Fitters set the closing force of a nitrogen valve with this part while the valve is under gas at up to 10 bar, so it must seal in every position and must not be able to come out at the top. It works in a magnetic pole which, measured up from its lower face, has a 3.175 mm bore to 10 mm, a 3.1 mm bore to 35.3 mm and an M3 x 0.5 thread to 40.3 mm, with a lock nut 2.4 mm high above; a 1.5 x 1 mm O-ring is available. The part pushes on a 3 mm wide closing spring of 0.58 N/mm and 13.5 mm free length, whose lower end lies 8.5 mm below the pole's face, to give 1.2 N with a range from 0 to 2.6 N; it is washed ultrasonically, and we need 3,000 a year.

For 1.2 N the spring must be pressed by 2 mm, which puts the screw's nose 3 mm above the pole's face. The range from 0 to 2.6 N moves it 2 mm up or 2.5 mm down, at about 0.3 N a turn.

The screw is 3 mm ground bar in 316L, 43 mm long. It goes in from below. Only the top 13 mm is threaded, and the plain shank can't pass the M3 thread, so after 2.3 mm upward it stops. Gas can't drive it out, though it pushes with just 1 MPa x 7.9 mm² = 7.9 N.

The O-ring sits in a groove 2 mm from the nose, 1.3 mm wide and 1.575 mm across at the floor. It is squeezed by 20% and stays within the 10 mm seal bore over the whole range.

A slot 1 mm wide and 0.8 mm deep takes a screwdriver. At the lowest setting its floor is still level with the top of the lock nut, which fixes the length. Turning makes everything but the slot.

The part in build123d (millimetres):

```python
"""Adjusting screw. Sets the closing spring from 0 to 2.6 N, under gas. It is screwed in from the pole's face, and can't leave upward.
z = 0 is the nose, which lies 3 mm above the pole's face at 1.2 N."""

from build123d import *

EDGE = 0.3
RING_GROOVE_W, RING_GAP = 1.3, 0.8  # room for a cord of 1
ADJUSTER_M = 3
ADJUSTER_L = 43
ADJUSTER_SEAL = 2
DRIVE_W = 1
DRIVE_DEPTH = 0.8
SEAL_BORE = 3.175
UP = (Align.CENTER, Align.CENTER, Align.MIN)
CUT = Mode.SUBTRACT


def rod(d, z0, z1, mode=Mode.ADD):
    """A round feature on the z axis."""
    with Locations((0, 0, z0)):
        Cylinder(d / 2, z1 - z0, align=UP, mode=mode)


def ring_groove(bore, z):
    """The groove, about a height, for an O-ring that seals in a bore."""
    with BuildPart() as groove:
        rod(bore, z - RING_GROOVE_W / 2, z + RING_GROOVE_W / 2)
        rod(bore - 2 * RING_GAP, z - RING_GROOVE_W, z + RING_GROOVE_W, CUT)
    return groove.part


def rim(part, z):
    """The largest circular edge at a height."""
    return part.edges().filter_by(GeomType.CIRCLE).filter_by_position(Axis.Z, z - 0.01, z + 0.01).sort_by(SortBy.RADIUS)[-1]


with BuildPart() as adjuster:
    rod(ADJUSTER_M, 0, ADJUSTER_L)
    chamfer(rim(adjuster, ADJUSTER_L), EDGE)
    add(ring_groove(SEAL_BORE, ADJUSTER_SEAL), mode=CUT)
    with Locations((0, 0, ADJUSTER_L)):
        Box(DRIVE_W, ADJUSTER_M, 2 * DRIVE_DEPTH, mode=CUT)

result = adjuster.part
```
